- A satellite receiver on a work boat needs a raised seat with a clear view of the sky.
- Receiver: 0.4 kg, 84 mm across and 114 mm high, on a 32 mm foot with one M8 stud 20 mm long. Its nut must be reachable from below.
- The seat stands on a flat steel lamp bar, 6 mm thick and 135 mm wide. It may be welded there.
- Only the last 115 mm of the bar is free. Inboard of that is a lamp 88 mm high, and the receiver must sit above it.
- Shocks of 10 g while driving over rough ground.
- Outdoors, splashed with slurry.
- 40 a year.

The receiver needs height over the lamp and a nut within reach, which a single bent strip gives. I cut it from 6 mm S355, 44 mm wide, bend it once at an inside radius of 8 mm, weld it to the bar and paint it.

The upright is 120 mm to the underside of the foot, so the receiver sits 126 mm above the bar, 38 mm over the lamp. Below the foot there is room for nut and spanner.

The foot is 80 mm long with a 9 mm hole 55 mm from the upright. The upright can thus stand near the bar's end while the receiver sits inboard.

At 10 g the receiver pushes with 40 N about 180 mm above the weld: 7.2 N m. The strip itself weighs 0.41 kg and adds 41 N at 85 mm, or 3.5 N m. Together that is 10.7 N m, or 41 MPa across the strip's thin direction, where S355 yields at 355.

CAD program (FreeCAD, mm):

```python
"""Front mast. Its origin is the inner corner between upright and foot, at the foot's underside:
the lamp bar's top is at z = -120, and the foot runs inboard along -Y."""

import math
import FreeCAD as App
import Part
from FreeCAD import Vector

HEX = {
    6: (10, 4, 5.2, 7, 1, 6.6),
    8: (13, 5.3, 6.8, 9.2, 1.25, 9),
    10: (16, 6.4, 8.4, 11.4, 1.5, 11),
    12: (18, 7.5, 10.8, 14.4, 1.75, 13.5),
    16: (24, 10, 14.8, 19.6, 2, 17.5),
    20: (30, 12.5, 18, 24, 2.5, 22),
}
CLEAR = {d: sizes[5] for d, sizes in HEX.items()}
MAST_T = 6
MAST_REACH = 55


def strip(t, r, low, high, bottom, end):
    """Sheet of one width, from x = low to high, with an upright from z = bottom and a foot to
    y = end. Its inner skins meet at the origin, with inside radius r at the bend."""
    def point(y, z):
        return Vector(low, y, z)

    def bend(radius):
        crown = -r + radius * math.cos(math.radians(45))
        return Part.Arc(point(-r + radius, -r), point(crown, crown), point(-r, -r + radius)).toShape()

    profile = Part.Face(Part.Wire([
        Part.makeLine(point(0, bottom), point(t, bottom)),
        Part.makeLine(point(t, bottom), point(t, -r)),
        bend(r + t),
        Part.makeLine(point(-r, t), point(end, t)),
        Part.makeLine(point(end, t), point(end, 0)),
        Part.makeLine(point(end, 0), point(-r, 0)),
        bend(r),
        Part.makeLine(point(0, -r), point(0, bottom)),
    ]))
    return profile.extrude(Vector(high - low, 0, 0))


shape = strip(MAST_T, 8, -22, 22, -120, -MAST_REACH - 25)
d = CLEAR[8]
depth = 8

hole = Part.makeCylinder(d / 2, 2 * depth, Vector(0, -MAST_REACH, -depth))

result = shape.cut(hole)
Part.show(result)
```
